This is the moving rear part of the left panel in a glider's inverted V-tail. Number needed: one a year.

Datum: x outboard along the hinge line from a point 2.3 mm left of the aircraft's centre plane, y aft from the hinge, z = 0 on the upper face. The panel slopes down at 33.5° from the ridge, and a mirrored surface works on the other side. Both can swing down together.

- The fixed panel ends at y = -0.5 and is 8.4 mm thick there. Its rear face leans 4°, so its lower edge is at y = 0.1.
- A cloth hinge, 20 mm wide and centred on the hinge line, is glued to the upper faces from x = 9 to 281.
- A control horn's plywood seat, 12 x 27 x 3 mm, lies flush with the upper face, centred at x = 167.5, y = 21.
- The boom's axis is at x = 298.6, and its socket stops ahead of the hinge.

Travel is 20° each way. The air load gives 0.08 N m about the hinge at 30 m/s. Keep it light, as it sits at the tail's end.

Weight at the tail has to be balanced in the nose, and the hinge moment is only 0.08 N m, so solid foam is enough. It is routed from a strip in one set-up, with the upper face flat.

The surface is 297 mm long and 49 mm in chord. It tapers from about 8 mm near the hinge to a blunt 1.5 mm edge, which foam can hold without crumbling.

Because the hinge is on top, the lower front edge swings forward when the surface goes down. A 30° bevel below a 2 mm land makes room for the 20° of travel.

The inner end slants from x = 4 at the hinge to x = 24 at the trailing edge. Cut square at x = 4, the two surfaces would run into each other at the ridge when both swing down.

A 12.3 x 27.3 mm window goes right through for the horn's seat, with 0.15 mm of glue all round.

CAD program (build123d, mm):

```python
"""Left ruddervator."""

from math import atan, cos, radians, tan
from build123d import *

GLUE = 0.15  # bond line
EDGE_T = 1.5  # trailing edges are blunt
BOOM_X = 249
TAIL_SLOPE = 33.5
TAIL_CHORD = 152
TAIL_HINGE = 103
TAIL_T = 13
TAIL_FLAT = 70
TAIL_SPAN = BOOM_X / cos(radians(TAIL_SLOPE))
TAIL_FACET = atan((TAIL_T - EDGE_T) / 2 / (TAIL_CHORD - TAIL_FLAT))
HINGE_GAP = 1
BEVEL = 30
LAND = 2
RUDDERVATOR_X, RUDDERVATOR_NOTCH = (4, TAIL_SPAN + 2), 20
HORN_T = 2
HORN_TAB = (11, 31)
HORN_SEAT, HORN_SEAT_R, HORN_SEAT_Y = (12, 27), 3.5, sum(HORN_TAB) / 2
TAIL_ARM = 10
TAIL_SERVO_X = 154
BALL_W = 5
BALL_X = TAIL_SERVO_X + TAIL_ARM
TAIL_HORN_X = BALL_X + (BALL_W + HORN_T) / 2
CUT, KEEP = Mode.SUBTRACT, Mode.INTERSECT
RUDDERVATOR = (RUDDERVATOR_X, (TAIL_CHORD - TAIL_HINGE) / cos(TAIL_FACET), 2 * TAIL_FACET, RUDDERVATOR_NOTCH, TAIL_HORN_X)


def flap_depth(flap, y):
    _, chord, wedge, _, _ = flap
    return EDGE_T + (chord - y) * tan(wedge)


def flap_plan(flap):
    (x0, x1), chord, _, notch, _ = flap
    return [(x0, HINGE_GAP / 2), (x1, HINGE_GAP / 2), (x1, chord), (x0 + notch, chord)]


def seat_pocket(flap):
    with BuildSketch() as sketch:
        with Locations((flap[-1], HORN_SEAT_Y)):
            RectangleRounded(*[size + 2 * GLUE for size in HORN_SEAT], HORN_SEAT_R)
    return sketch.sketch


flap = RUDDERVATOR
seat_floor = 0

(x0, x1), chord, wedge, _, _ = flap
nose, lean = HINGE_GAP / 2, tan(radians(BEVEL))
heel = nose + (flap_depth(flap, nose) - LAND) * lean / (1 + lean * tan(wedge))
with BuildPart() as part:
    with BuildSketch(Plane.YZ.offset(x0)):
        Polygon((nose, 0), (nose, -LAND), (heel, -flap_depth(flap, heel)), (chord, -EDGE_T), (chord, 0), align=None)
    extrude(amount=x1 - x0)
    with BuildSketch():
        Polygon(*flap_plan(flap), align=None)
    extrude(amount=-20, mode=KEEP)
    with BuildSketch(Plane.XY.offset(-seat_floor)):
        add(seat_pocket(flap))
    extrude(amount=-20, mode=CUT)

result = part.part
```
